A tool ring tilts in this part, 90 degrees each way. Distances are from the ring's centre, back along the level tilt axis.

- The ring's axle has a 15.95 mm journal that ends at 130 mm. Its flange, 54 mm across, lies from 92 to 97 mm.
- A 4 mm stop pin stands 4.5 mm out behind the flange, 14.5 mm from the axis; at mid-tilt it is straight above the axis.
- A stainless sleeve, 17 mm across, comes down from above at 118 mm and ends 11 mm over the axis. It carries you.
- A 14 mm friction pad on disc springs presses the flange's back with 800 N. At a friction of 0.4 we want 6 N m, adjustable from behind.

Ring and tool weigh 11 kg; the tool adds 20 N m. 150 a year.

Being carried by a stainless sleeve, the hub is 304 as well, so that the two can be welded. It is turned, then milled for the sleeve's socket, the stop groove and the brake.

It is 36 mm long, with a flanged bush at each end, their centres 20 mm apart. The overhung weight puts 0.7 kN on the front bush and the tool's torque another 1 kN: about 10 MPa.

The front is 60 mm across, with a recess of 55 × 5.2 mm that takes in the flange and shields the pad. The rear tapers to 38 mm.

The pad's hole is 19.8 mm from the axis: 800 × 0.4 × 0.0198 = 6.3 N m. An M8 thread runs on from it to the back for the adjusting screw. The pad sits at the bottom, opposite the middle of the stop groove, so the two never meet.

The part in CadQuery (millimetres):

```python
"""Tilt hub. z = 0 is its front face, 93 mm behind the ring's centre; z points to the ring and x up."""

from math import cos, degrees, radians, sin
import cadquery as cq

TILT_RANGE = 90
SLIP = 0.1
DOWEL_PRESS = 0.02  # holes for dowels and wrapped bushes are reamed this much under
LEAD = 0.5  # lead-in chamfer
BUSH_D = 18
PAD_D = 14
PAD_PLAY = 0.2
PAD_HOLE = PAD_D + PAD_PLAY
STOP_GROOVE_PLAY = 0.4
STOP_GROOVE_DEPTH = 4
YOKE_OFFSET = 118
YOKE_SLEEVE_D = 17
HUB_D, HUB_REAR_D, HUB_L, HUB_RIM, HUB_FACE, HUB_SOCKET_R = 60, 38, 36, 18, 93, 11
AXLE_FLANGE_D = 54
HUB_RECESS = 5.2
TILT_STOP_R = 14.5
TILT_STOP_D = 4
TILT_PAD_R = 19.8
TILT_PAD_DEPTH = 10


def polar(radius, angle):
    return radius * cos(radians(angle)), radius * sin(radians(angle))


def stop_groove(radius, pin, swing, middle=0):
    """An arc groove whose ends a pin meets after that swing each way."""
    half = swing - degrees(STOP_GROOVE_PLAY / 2 / radius)
    width = pin + STOP_GROOVE_PLAY
    inner, outer = ([polar(r, middle + half * k) for k in (-1, 0, 1)] for r in (radius - width / 2, radius + width / 2))
    return (
        cq.Workplane("XY")
        .moveTo(*outer[0])
        .threePointArc(outer[1], outer[2])
        .tangentArcPoint(inner[2], relative=False)
        .threePointArc(inner[1], inner[0])
        .tangentArcPoint(outer[0], relative=False)
        .close()
        .extrude(-STOP_GROOVE_DEPTH)
    )


HUB_SOCKET_Z = HUB_FACE - YOKE_OFFSET

bore, recess = (BUSH_D - DOWEL_PRESS) / 2, AXLE_FLANGE_D / 2 + 0.5
part = (
    cq.Workplane("XZ")
    .polyline([
        (bore, -HUB_L + LEAD),
        (bore + LEAD, -HUB_L),
        (HUB_REAR_D / 2, -HUB_L),
        (HUB_D / 2, -HUB_RIM),
        (HUB_D / 2, -1),
        (HUB_D / 2 - 1, 0),
        (recess, 0),
        (recess, -HUB_RECESS),
        (bore + LEAD, -HUB_RECESS),
        (bore, -HUB_RECESS - LEAD),
    ])
    .close()
    .revolve(360, (0, 0, 0), (0, 1, 0))
)
part = part.cut(stop_groove(TILT_STOP_R, TILT_STOP_D, TILT_RANGE).translate((0, 0, -HUB_RECESS)))

socket = (
    cq.Workplane("YZ", origin=(HUB_D / 2, 0, HUB_SOCKET_Z))
    .circle(YOKE_SLEEVE_D / 2 + SLIP)
    .extrude(-(HUB_D / 2 - HUB_SOCKET_R))
)
part = part.cut(socket)

# the drag brake, set from behind
pad = cq.Workplane("XY", origin=(-TILT_PAD_R, 0, -HUB_RECESS))
part = part.cut(pad.circle(PAD_HOLE / 2).extrude(-TILT_PAD_DEPTH))
part = part.cut(pad.circle(8 / 2).extrude(-HUB_L))

result = part
```
